Inside a robot's forearm, a cable bundle has to be held beside a servo motor, well behind the motor's mounting face. Please design the support that carries its clamp.

Measure from that mounting face, which is aluminium and has an M10 thread 23 mm deep for you. The thread lies 66 mm to one side of the motor's axis and 30 mm down. The motor is 100 mm square and runs back 312 mm from the same face.

The clamp has an M8 stud, 9 mm long, which must enter from above, at right angles to the motor's axis, 230 mm behind the face. Bundle and clamp pull with up to 20 N sideways as the arm moves. The space is closed and dry. Quantity: 1,200 a year.

A plain round post does this once shims set its angle, so I turn it from 16 mm bright 42CrMo4 bar. Its side stays 66 - 50 - 8 = 8 mm clear of the motor.

One end is an M10 stud, 14 mm long, with a run-out groove so that the shoulder seats flat. The post is 240 mm long. An M8 thread goes crosswise through it 10 mm from the tip, which puts the clamp at 230 mm.

A shoulder alone stops wherever its thread happens to tighten, and a clamp that then faces the motor has only 8 mm. Shim rings of 10 x 16 mm therefore go under the shoulder, picked at assembly in steps of 0.05 mm until the M8 thread faces up. Each step turns the post by 0.05 / 1.5 x 360 = 12 degrees. As the thread is open at both ends, half a turn is the most that is needed, or 0.75 mm of shims. They set the clamp back by no more than that, and all 11 mm of the stud's thread stay in the aluminium.

The groove is the weakest place, 7.75 mm across. 20 N x 230 mm = 4.6 N m gives 100 MPa there, even if the shoulder takes no share.

The part in FreeCAD (millimetres):

```python
"""Long cable post."""

import FreeCAD as App
import Part
from FreeCAD import Vector

LEAD = 0.8                              # lead-in chamfers
PITCH = {4: 0.7, 6: 1, 8: 1.25, 10: 1.5, 12: 1.75, 16: 2, 20: 2.5}
POSTS = {"Long cable post": 240, "Short cable post": 54}
POST_D, POST_STUD, POST_EYE = 16, 14, 10                # the long post takes its clamp crosswise, so far from the tip

length = POSTS["Long cable post"]
stud_r, post_r = 10 / 2, POST_D / 2
thread = 8
relief = PITCH[10]
relief_r = stud_r - 0.75 * relief

# Half section (r, z), with the thread relief under the shoulder
points = [
    (0, -POST_STUD),
    (stud_r - LEAD, -POST_STUD),
    (stud_r, -POST_STUD + LEAD),
    (stud_r, -2 * relief),
    (relief_r, -2 * relief),
    (relief_r, 0),
    (post_r - LEAD, 0),
    (post_r, LEAD),
    (post_r, length - LEAD),
    (post_r - LEAD, length),
    (0, length),
]
half_section = Part.Face(Part.makePolygon([Vector(r, 0, z) for r, z in points + points[:1]]))
piece = half_section.revolve(Vector(0, 0, 0), Vector(0, 0, 1), 360)

# shims of 10 x 16 under the shoulder, picked at assembly, turn this thread up
eye = Part.makeCylinder(thread / 2, POST_D + 2, Vector(-post_r - 1, 0, length - POST_EYE), Vector(1, 0, 0))

result = piece.cut(eye)
Part.show(result)
```
